Two joints of a robot arm start with this same small gear, fixed in the hollow shaft of a servo motor: the socket is 8 mm wide and 17 mm deep, its mouth 20 mm from the motor's mounting face, in a shaft of 19 mm on one motor and 15 mm on the other. It drives wheels of module 0.8 and profile shift -0.4, one with 133 teeth at 58 mm centre distance, 22 to 35 mm from that face, the other with 88 teeth at 40 mm, 22 to 32 mm from it; both wheels can slide 1 mm one way and 2 mm the other. The stronger motor peaks at 7 N m, the teeth run in oil, and with two in each robot 4,000 are needed a year.

One pinion for both motors doubles the batch, and both sockets allow it. Twelve teeth with a profile shift of 0.4 give a large first step without undercut. They are 17 mm long, enough to cover the 13 mm wheel through its 3 mm of sliding.

The shank is 8.02 mm across and 16 mm long, which leaves 1 mm free at the socket's floor. Pressed in with 0.02 mm, it holds over 30 N m at a friction of 0.12, even in the thinner motor shaft, so it needs no key or screw. The teeth begin right at the socket's mouth, which keeps their overhang short.

The shank is thinner than the 8.2 mm tooth root, so the hob runs out freely. At 7 N m it twists at about 70 MPa, and the tooth load bends it far more: 1,550 N, up to 10.5 mm beyond the socket's mouth, makes about 320 MPa. Together that is some 340 MPa, against a yield of about 600 MPa in the steel's core, so a single peak leaves it straight. But the shank turns under this load, so the bending reverses with every turn, and at the edge of a press fit the hardened steel endures only some 200 to 300 MPa of that. Peaks at every start could crack it in time: before the series, a pinion must run ten million turns at 7 N m with the wheel at its farthest. If it cracks, fourteen teeth allow a shank of 9.8 mm, which bends at about 150 MPa, but they need new wheels and sockets and give a sixth less reduction. The part is turned from 16MnCr5 bar, hobbed and case-hardened for the fast, small teeth; then the shank is ground.

The part in build123d (millimetres):

```python
"""Arm motor pinion."""

import math
from collections import namedtuple
from build123d import *
from build123d.topology import SkipClean

def polar(radius, angle, centre=(0, 0)):
    return centre[0] + radius * math.cos(math.radians(angle)), centre[1] + radius * math.sin(math.radians(angle))


Gear = namedtuple("Gear", "module teeth shift start width thinner taper topped", defaults=(0, 0))
Motor = namedtuple("Motor", "flange plate body length cap cap_length spigot circle hole shaft stub socket depth rotor")


def tip(gear):
    return gear.module * (gear.teeth + 2 + 2 * gear.shift)


def pulley_rim(teeth):
    return round(teeth * BELT_PITCH / math.pi - 2 * BELT_CORD, 2)


O = (0, 0)
COARSE = {3: 0.5, 4: 0.7, 5: 0.8, 6: 1, 8: 1.25, 10: 1.5, 12: 1.75, 16: 2}
LEAD_IN = 0.5
DRILL_POINT = 118
SNUG = 0.02
TIGHT = 0.03
O_RING_LEAD_ANGLE = 15
BACKLASH = 0.04
MAIN_PINION = Gear(1.25, 12, 0.4, 68, 20, BACKLASH)
ARM_PINION = Gear(0.8, 12, 0.4, 20, 17, BACKLASH)
BELT_PITCH = 5
BELT_CORD = 0.57
PULLEY_FACE = 11
GROOVE_DEPTH, GROOVE_RADIUS, GROOVE_FLARE, GROOVE_TIP = 2.2, 1.6, 7, 0.5  # the pulley's groove for HTD 5M
MAIN_MOTOR = Motor(100, 11, 92, 142, 80, 45, 80, 115, 9, 30, MAIN_PINION.start, 12.5, 27, 58)
ELBOW_MOTOR = Motor(80, 8, 78, 104, 66, 30, 70, 90, 6.6, 19, ARM_PINION.start, 8, 17, 46)
Turned = namedtuple("Turned", "start outside bore cones", defaults=((), ()))
MAIN_PINION_BLANK, ARM_PINION_BLANK = (  # the motor's shaft holds the shank right up to the teeth
    Turned(gear.start - motor.depth + 1, [(motor.socket + fit, gear.start), (tip(gear), gear.start + gear.width)])
    for gear, motor, fit in ((MAIN_PINION, MAIN_MOTOR, TIGHT), (ARM_PINION, ELBOW_MOTOR, SNUG)))
AXES = {"X": (Vector(0, 1, 0), Vector(0, 0, 1), Vector(1, 0, 0)), "Y": (Vector(1, 0, 0), Vector(0, 0, 1), Vector(0, 1, 0)),
        "Z": (Vector(1, 0, 0), Vector(0, 1, 0), Vector(0, 0, 1))}


def at(face, level, point=O, angle=0):
    """The place at a point of a level, with its z out of that face and its x turned by angle."""
    u, v, w = AXES[face[-1]]
    across, up = polar(1, angle)
    return Location(Plane(u * point[0] + v * point[1] + w * level, u * across + v * up, -w if face[0] == "-" else w))


def level_plane(axis, level):
    u, v, w = AXES[axis[-1]]
    return Plane(w * level, u, u.cross(v))


def rounded_corners(corners, inset=0):
    """For each corner of an outline that is drawn in by inset (one number, or one for each side): where its arc starts, passes and ends."""
    points, out = [Vector(u, v) for u, v, _ in corners], []
    insets = inset if isinstance(inset, list) else [inset] * len(corners)
    for k, (p, (_, _, radius)) in enumerate(zip(points, corners)):
        a, b = (p - points[k - 1]).normalized(), (points[(k + 1) % len(points)] - p).normalized()
        turn = math.atan2(a.cross(b).Z, a.dot(b))
        p += (b * insets[k - 1] - a * insets[k]) / math.sin(turn)
        radius = max(radius - math.copysign(1, turn) * min(insets[k - 1], insets[k]), min(radius, 2)) if radius else 0
        leg = radius * math.tan(abs(turn) / 2)
        out.append((p - a * leg, p + (b - a).normalized() * radius * (1 / math.cos(turn / 2) - 1), p + b * leg))
    return out


def outline(corners, inset=0):
    arcs, edges = rounded_corners(corners, inset), []
    for (start, middle, end), following in zip(arcs, arcs[1:] + arcs[:1]):
        if (end - start).length > 1e-6:
            edges.append(Edge.make_three_point_arc(start, middle, end))
        if (following[0] - end).length > 1e-6:
            edges.append(Edge.make_line(end, following[0]))
    return Face(Wire(edges))


def stepped(start, steps, way, cones=()):
    """The line (radius, level) along an outside (way 1) or a bore (way -1), with its outer edges chamfered."""
    line, radii = [], [d / 2 for d, _ in steps]
    for k, (r, (_, end)) in enumerate(zip(radii, steps)):
        before, after = (way * (r - radii[j]) if 0 <= j < len(radii) else r for j in (k - 1, k + 1))
        broken = r > 0 and end - start > 3 * LEAD_IN
        first = [(r - way * LEAD_IN, start), (r, start + LEAD_IN)] if broken and before > 1.8 * LEAD_IN else [(r, start)]
        last = [(r, end - LEAD_IN), (r - way * LEAD_IN, end)] if broken and after > 1.8 * LEAD_IN else [(r, end)]
        for level, length, small in cones:
            first = [(small / 2, start), (r, start + length)] if level == start and length > 0 else first
            last = [(r, end + length), (small / 2, end)] if level == end and length < 0 else last
        line += [point for point in first + last if point not in line]
        start = end
    return line


def turned_lines(shape):
    bore = shape.bore or [(0, shape.outside[-1][1])]
    return stepped(shape.start, shape.outside, 1, shape.cones), stepped(shape.start, bore, -1)


def turned(shape):
    outside, bore = turned_lines(shape)
    revolve(Plane.XZ * Face(Wire.make_polygon(outside + bore[::-1])), Axis.Z)


def thread_pitch(cut):
    return cut.pitch or COARSE[cut.d]


def pilot(cut):
    """Diameter and full depth of the drilled hole that a feature starts from."""
    depth = abs(cut.top - cut.floor)
    if cut.kind.startswith("tap"):
        return round(cut.d - thread_pitch(cut) + 0.01, 1), depth + 2.5 * thread_pitch(cut)
    return (cut.d - (0.2 if cut.d <= 13 else 0.5), depth + (cut.kind == "ream")) if cut.kind.startswith("ream") else (cut.d, depth)


def hole_section(cut):
    r, depth = cut.d / 2, abs(cut.top - cut.floor)
    if cut.kind == "seat":
        return [(0, 0), (r + LEAD_IN, 0), (r, -LEAD_IN), (r, -depth), (0, -depth)]
    if cut.kind == "back cone":
        return [(0, 0), (r, 0), (r + depth * math.tan(math.radians(O_RING_LEAD_ANGLE)), -depth), (0, -depth)]
    if cut.kind in ("counterbore", "tap through"):
        return [(cut.island / 2, 0), (r, 0), (r, -depth), (cut.island / 2, -depth)]
    drill, drilled = pilot(cut)
    under = [(drill / 2, -depth), (drill / 2, -drilled)] if drilled > depth else [(drill / 2, -depth)] * (drill < cut.d)
    return [(0, 0), (r, 0), (r, -depth), *under, (0, -drilled - drill / 2 / math.tan(math.radians(DRILL_POINT / 2)))]


def machine(cuts, place=Location()):
    tools = []
    for cut in cuts:
        if cut.kind in ("face", "pocket"):
            tools += [Solid.extrude(level_plane(cut.face, cut.floor) * outline(cut.where, -cut.d), AXES[cut.face[-1]][2] * (cut.top - cut.floor))]
        else:
            hole = Solid.revolve(Plane.XZ * Face(Wire.make_polygon(hole_section(cut))), 360, Axis.Z)
            tools += [at(cut.face, cut.top, p) * hole for p in cut.where]
    add([place * tool for tool in tools], mode=Mode.SUBTRACT, clean=False)


def flank(module, count, shift, thinner, topped=0):
    """Root radius, and (radius, half angle of the tooth) along an involute flank: three points for one arc, or on a pinion five for two."""
    pressure, pitch = math.radians(20), module * count / 2
    base, root, top = pitch * math.cos(pressure), pitch + module * (shift - 1.25), pitch + module * (shift + 1) - topped
    involute = lambda r: math.tan(math.acos(base / r)) - math.acos(base / r)
    half = (module * (math.pi / 2 + 2 * shift * math.tan(pressure)) - thinner) / (2 * pitch) + involute(pitch)
    foot = max(base, root)
    return root, [(r, half - involute(r)) for r in (foot + share * (top - foot) for share in ((0, 0.1, 0.3, 0.62, 1) if count < 15 else (0, 0.42, 1)))]


def toothed_outline(gear, thinner, level, topped=0):
    root, side = flank(gear.module, gear.teeth, gear.shift, thinner, topped)
    root += 0.05 * gear.module * bool(gear.topped)  # the slanted hob leaves a shallower root
    step, edges = 2 * math.pi / gear.teeth, []
    arcs = lambda points: [Edge.make_three_point_arc(*points[k:k + 3]) for k in range(0, len(points) - 1, 2)]
    for k in range(gear.teeth):
        spot = lambda r, a: Vector(r * math.cos(a + k * step), r * math.sin(a + k * step), level)
        rising, falling = [spot(r, -a) for r, a in side], [spot(r, a) for r, a in side[::-1]]
        floor = [spot(root, side[0][1]), spot(root, step - side[0][1])] if root < side[0][0] else []
        gap = [falling[-1], *floor, spot(side[0][0], step - side[0][1])]
        edges += [*arcs(rising), Edge.make_line(rising[-1], falling[0]), *arcs(falling), *map(Edge.make_line, gap, gap[1:])]
        if floor and gear.taper:
            edges[-2] = Edge.make_three_point_arc(floor[0], spot(root, step / 2), floor[1])
    return Wire(edges)


def turned_gear(shape, gear):
    """A turned blank whose largest step carries spur teeth; a tooth stands on +x."""
    rim = tip(gear) - 5 * gear.module
    turned(shape._replace(outside=[(rim if d == tip(gear) else d, end) for d, end in shape.outside], cones=()))
    change = gear.taper * gear.width / 2
    first, last = toothed_outline(gear, gear.thinner - change, gear.start, gear.topped), toothed_outline(gear, gear.thinner + change, gear.start + gear.width)
    teeth = Solid.make_loft([first, last], True) if gear.taper else Solid.extrude(Face(first), (0, 0, gear.width))
    with SkipClean():
        add(teeth.cut(Solid.make_cylinder(rim / 2 - 2 * LEAD_IN, gear.width, Plane.XY.offset(gear.start))), clean=False)


def cut_grooves(shape, count):
    """Round-bottomed grooves with flared flanks and rounded edges."""
    rim = pulley_rim(count)
    apex = (rim / 2 - GROOVE_DEPTH + GROOVE_RADIUS * (1 - 1 / math.sin(math.radians(GROOVE_FLARE))), 0)
    groove = outline([(*apex, GROOVE_RADIUS), *((*polar(15, side * GROOVE_FLARE, apex), 0) for side in (-1, 1))])
    with BuildSketch(mode=Mode.PRIVATE) as teeth:
        Circle(rim / 2)
        with PolarLocations(0, count):
            add(groove, mode=Mode.SUBTRACT)
        fillet([v for v in teeth.vertices() if math.hypot(v.X, v.Y) > rim / 2 - 0.01], GROOVE_TIP)
    waste = Face(Wire.make_circle(rim / 2 + 1), [teeth.face().outer_wire()])
    extrude(Pos(0, 0, dict(shape.outside)[rim]) * waste, PULLEY_FACE, dir=(0, 0, -1), mode=Mode.SUBTRACT)


shape = ARM_PINION_BLANK
cuts = ()
gear = ARM_PINION
grooves = 0

with BuildPart() as piece:
    if gear:
        turned_gear(shape, gear)
    else:
        turned(shape)
    if cuts:
        machine(cuts)
    if grooves:
        cut_grooves(shape, grooves)

result = piece.part
```
